Please design the upper half of the sprung posts that carry the mower's floating shell. Four go into each machine, 160,000 a year.

Datum is the centre of the ball joint at the top. The shell's rubber cup takes a 12 mm ball and snaps over it through an 11 mm throat. The upper end of a coil spring lies 54.8 mm below: wire 3.2 mm, inside diameter 11 mm, pitch 4 mm, right-handed. Two of its turns are available to hold your part, with no extra fastener. A rubber bellows grips the rod between 45 and 49 mm below the ball; its free bore there is 10.1 mm. The bellows' folds leave 22 mm of room round the spring's end.

A bump puts about 3.5 N sideways on the ball. Someone lifting the mower by its shell pulls with 18 N. The cup turns on the ball by 4°.

Loads are small, but the thread for the spring must keep its shape, so this is a glass-filled nylon moulding, PA6-GF30.

The lower end is a spigot 9.6 mm long with a helical groove at the spring's 4 mm pitch. The groove's root is 11.08 mm, 0.08 mm tight in the spring, which screws on for two turns and stays. Two flats interrupt the groove so that the mould can open. A 17.4 mm collar stops the spring and still clears the 22 mm folds.

Above it the rod tapers from 10.9 to 8.6 mm at the ball. Where the bellows grips, it is about 10.7 mm, so the 10.1 mm rubber stays stretched. The 12 mm ball ends the rod.

A tapered hole, 6.4 mm at the foot, runs up into the ball and leaves 3.4 mm closed at the top. Without it the thick sections would sink. The tool parts through the axis, and one long pin cores the hole.

The part in FreeCAD (millimetres):

```python
"""Post rod. z = 0 is the ground under the mower; the ball's centre, the brief's datum, is at z = 176."""

import math
import FreeCAD as App
import Part
from FreeCAD import Vector

SIDES = (-1, 1)
POST_WIRE, POST_COIL, POST_PITCH, POST_TURNS, GRIPPED_TURNS = 3.2, 14.2, 4, 9, 2  # each end of the spring is screwed onto a grooved spigot
POST_SPRING_Z = 82
POST_BALL = 12
POST_BALL_Z = 176
ROD_BORE = 6.4


def lean(length, draft):
    """What a drafted wall gains over that length."""
    return abs(length) * math.tan(math.radians(draft))


def turned(*profile):
    """Revolves a profile of (radius, z) about z."""
    points = [Vector(r, 0, z) for r, z in profile]
    face = Part.Face(Part.makePolygon(points + points[:1]))
    return face.revolve(Vector(0, 0, 0), Vector(0, 0, 1), 360)


POST_SPIGOT = POST_COIL - POST_WIRE
ROD_SEAT = POST_SPRING_Z + POST_TURNS * POST_PITCH + POST_WIRE
SPIGOT_LENGTH = GRIPPED_TURNS * POST_PITCH + POST_WIRE / 2


def coil_turns(first, last, wire, coil):
    """Turns of a post's spring, each a solid of its own. Turn 0 begins at the spring's lower end."""
    z = POST_SPRING_Z + POST_WIRE / 2
    path = Part.makeHelix(POST_PITCH, POST_PITCH, coil / 2)
    path.translate(Vector(0, 0, z))
    section = Part.Circle(Vector(coil / 2, 0, z), Vector(0, math.pi * coil, POST_PITCH), wire / 2)
    turn = Part.Wire(path).makePipeShell([Part.Wire([section.toShape()])], True, True)
    return [turn.translated(Vector(0, 0, k * POST_PITCH)) for k in range(first, last)]


def spigot(seat, way):
    """It stands up or hangs down from its seat. The groove is 0.08 tight in the spring, and two flats let it part from the mould."""
    root, crest, end = POST_SPIGOT / 2 + 0.04, POST_COIL / 2 - 0.5, seat + way * SPIGOT_LENGTH
    first = -1 if way > 0 else POST_TURNS - GRIPPED_TURNS - 1
    part = turned((0, seat), (crest, seat), (crest, end - way * 1.4), (root - 0.3, end), (0, end))
    for side in SIDES:
        corners = [(side * (root - 0.1), 0), (side * (root - 0.4), 6), (side * 9, 0), (side * (root - 0.4), -6)]
        points = [Vector(x, y, seat) for x, y in corners]
        flat = Part.Face(Part.makePolygon(points + points[:1]))
        part = part.cut(flat.extrude(Vector(0, 0, end - seat)))
    for groove in coil_turns(first, first + GRIPPED_TURNS + 2, POST_WIRE + 0.3, 2 * root + POST_WIRE + 0.3):
        part = part.cut(groove)
    return part


seat, collar = ROD_SEAT, (POST_COIL + POST_WIRE) / 2
rod = turned((0, seat), (collar, seat), (collar, seat + 2.4), (POST_SPIGOT / 2 - 0.05, seat + 3), (4.2, POST_BALL_Z), (0, POST_BALL_Z))
rod = rod.fuse(spigot(seat, -1))
rod = rod.fuse(Part.makeSphere(POST_BALL / 2, Vector(0, 0, POST_BALL_Z))).removeSplitter()

bore_start = seat - SPIGOT_LENGTH
bore_length = POST_BALL_Z + 2.6 - bore_start
bore = Part.makeCone(ROD_BORE / 2, ROD_BORE / 2 - lean(bore_length, 0.6), bore_length, Vector(0, 0, bore_start))

result = rod.cut(bore).removeSplitter()
Part.show(result)
```
